The open mouth of a feed mixing tub needs a stiff edge that also carries a low collar. One per robot, 100 a year.

From the auger's axis, forward positive:
- Mouth, inside: straight sides 570 mm either side, from -557 to 401. Half ellipses close the ends, 593 mm deep in front and 615 behind. The walls are 4 mm stainless sheet.
- Collar: 4 mm sheet standing on the edge, its outside 587 mm from the centreline along the sides, with half rounds of that radius about 424 and -603.
- Room: 640 mm either side, 1,120 forward, 1,220 back.
- Feed presses the straight sides outward with 0.5 N per mm at the mouth.
- Silage acid and hosing. Nothing may stick into the mouth.

The long straight sides are the weak place: a free 4 mm edge there would bulge. A flat ring lying on top of the walls puts its width where the push is.

It is 6 mm thick and 34 mm wide along the sides. Over the 959 mm straight, 0.5 N/mm gives a moment of 57 Nm. On 6 x 34² / 6 = 1,156 mm³ that is 50 MPa, and the side moves about 1.4 mm even if its ends are free to turn.

The inner edge is flush with the walls' inside, so nothing sticks into the mouth. Along the sides a flat of 13 mm remains between it and the collar, which has to be hosed off. The outer edge stands 17 mm outside the collar along the sides, which leaves room for its weld. The rear end limits the width: it reaches 1,209 mm back, 11 short of the limit, and a 50 mm ring would not fit.

I cut it in one piece from 304 by laser. It then also draws the rolled walls to their true shape when they are welded to it.

The part in FreeCAD (millimetres):

```python
"""Tub rim."""

import math
import FreeCAD as App
import Part
from FreeCAD import Vector

TUB_H = 1330
TUB_R = 570
TUB_LEAN, TUB_SPLIT = {1: 16, -1: 22}, 20  # front and rear wall; half the side's foot
RIM_W = 34
RIM_T = 6


def cos(a):
    return math.cos(math.radians(a))


def tan(a):
    return math.tan(math.radians(a))


def tub_plan(height, r):
    """The tub's outline so far above its floor, about the auger."""
    edges, middles = [], {end: end * (TUB_SPLIT + height * tan(lean)) for end, lean in TUB_LEAN.items()}
    for end, lean in TUB_LEAN.items():
        middle = Vector(middles[end], 0, 0)
        ellipse = Part.Ellipse(middle + Vector(end * r / cos(lean), 0, 0), middle + Vector(0, end * r, 0), middle)
        edges.append(Part.ArcOfEllipse(ellipse, -math.pi / 2, math.pi / 2).toShape())
        edges.append(Part.LineSegment(Vector(middles[end], end * r, 0), Vector(middles[-end], end * r, 0)).toShape())
    return Part.Face(Part.Wire(edges))


rim = tub_plan(TUB_H, TUB_R + RIM_W).extrude(Vector(0, 0, RIM_T))
opening = tub_plan(TUB_H, TUB_R).translated(Vector(0, 0, -RIM_T)).extrude(Vector(0, 0, 3 * RIM_T))

result = rim.cut(opening)
Part.show(result)
```
